A 20 mm steel side plate links a machine's pivot to a rail that carries a robot arm. The rail's middle lies 128 mm outside the plate, so its load twists the plate. This part stiffens it between the pivot's rear and the rail.

Measured from the pivot axis, along and above it:
- it is welded to the plate's outer face, from 77 mm behind the axis to 187 mm ahead of it;
- there it meets a solid bar, 50 wide and 80 high, that supports the rail; the bar's top is at 163 mm;
- a round cover on the pivot reaches up to 66 mm;
- a small steel plate, 40 x 66 x 20 mm, is welded to its outer side at the front end.

Worst twist, with the arm stretched sideways: about 890 N m. Indoor and yard use, coated after welding. 80 a year.

Against twist a closed section does most for its weight, so this is a length of rectangular tube, 50 x 80 x 4 mm. It continues the outline of the solid bar ahead of it. Taking the whole 890 N m alone, its wall would see 890,000 / (2 × 46 × 76 × 4) = 32 MPa. That is low for S355, and the plate helps.

A solid bar of the same outline would weigh about four times as much, at the end of the machine where nothing needs it. An open angle or channel would twist far more easily.

The tube is sawn square to 264 mm and needs no other machining. Its underside stays 17 mm above the pivot's cover. The exposed rear end has its edges broken by 0.25 mm, so the powder coat holds there.

The part in FreeCAD (millimetres):

```python
"""Boom beam.

x runs forward along the machine, with the pivot's axis at x = -1047.
y and z start from the tube's middle, 123 above that axis; PIVOT's second number isn't used here.
"""

import FreeCAD as App
import Part
from FreeCAD import Vector

DRESSED = 0.25
RAIL_REAR = -860
PIVOT = (-1047, -303)
PIVOT_R = 77
BEAM = (50, 80, 4)


def rounded_bar(x, length, width, height, radius):
    bar = Part.makeBox(length, width, height, Vector(x, -width / 2, -height / 2))
    corners = [e for e in bar.Edges if abs(e.CenterOfMass.x - (x + length / 2)) < 0.01]
    return bar.makeFillet(radius, corners)


def box_tube(x, length, width, height, wall):
    outer = rounded_bar(x, length, width, height, 2 * wall)
    inner = rounded_bar(x, length, width - 2 * wall, height - 2 * wall, wall)
    return outer.cut(inner)


BEAM_REAR = PIVOT[0] - PIVOT_R

beam = box_tube(BEAM_REAR, RAIL_REAR - BEAM_REAR, *BEAM)
rear_edges = [e for e in beam.Edges if abs(e.CenterOfMass.x - BEAM_REAR) < 0.01]
beam = beam.makeChamfer(DRESSED, rear_edges)

result = beam
Part.show(result)
```
